This plate carries the coil spring of a playground rocker horse and lies level with the ground, in rain and wet soil. Take the spring's vertical axis as datum, with x forwards. The spring stands on the plate and is 138 mm across outside. Three M10 U-bolts straddle its bar at a radius of 60 mm, at 150, 220 and -5 degrees from x; their legs stand 30 mm apart along the radius, with nuts and 20 mm washers below. Four legs, 40 mm wide, bolt on underneath with one M10 bolt each at x = ±152, y = ±46 mm, and reach 18 mm inwards from their bolts. The spring passes on up to 270 Nm fore and aft, either way, with 900 N downwards, or 220 Nm sideways. We need 200 a year.

The plate has to turn the coil's moment into push and pull on four bolts. I make it from 8 mm mild steel, 350 x 140 mm, so that the whole coil stands on it and the leg bolts have steel all round them.

Fore and aft, one pair of legs takes 270 Nm / 0.304 m + 450 N = 1,340 N. At the spring's bar, 92 mm from those bolts, the plate is weakened by two holes to 118 mm of width, and bends with about 98 MPa. Sideways, each half twists with 110 Nm, or about 45 MPa. Mild steel yields at 235.

All ten holes are 11 mm for M10. The U-bolts' washers end 85 mm from the axis and the legs begin at 134, so every nut can be reached from below.

Outline and holes are laser cut. The edges are brushed and the plate is hot-dip galvanised, since it lies in wet ground.

The model, in CadQuery:

```python
"""Base plate."""

from math import cos, radians, sin
import cadquery as cq

M10_HOLE = 11
COIL_R = 60
TALL_CLAMPS, SHORT_CLAMP = (150, 220), -5
U_SPAN = 30
BASE_L, BASE_W, STEEL_T, CORNER_R = 350, 140, 8, 3
BASE_BOLT_X = 152
BASE_BOLT_Y = 46
BASE_BOLTS = [(sx * BASE_BOLT_X, sy * BASE_BOLT_Y) for sx in (1, -1) for sy in (-1, 1)]
CLAMP_HOLES = [(r * cos(radians(a)), r * sin(radians(a))) for a in (*TALL_CLAMPS, SHORT_CLAMP) for r in (COIL_R - U_SPAN / 2, COIL_R + U_SPAN / 2)]

plate = (
    cq.Workplane("XY")
    .rect(BASE_L, BASE_W)
    .extrude(STEEL_T)
    .edges("|Z")
    .fillet(CORNER_R)
    .faces(">Z")
    .workplane(origin=(0, 0, STEEL_T))
    .pushPoints(BASE_BOLTS + CLAMP_HOLES)
    .hole(M10_HOLE)
)

result = plate
```
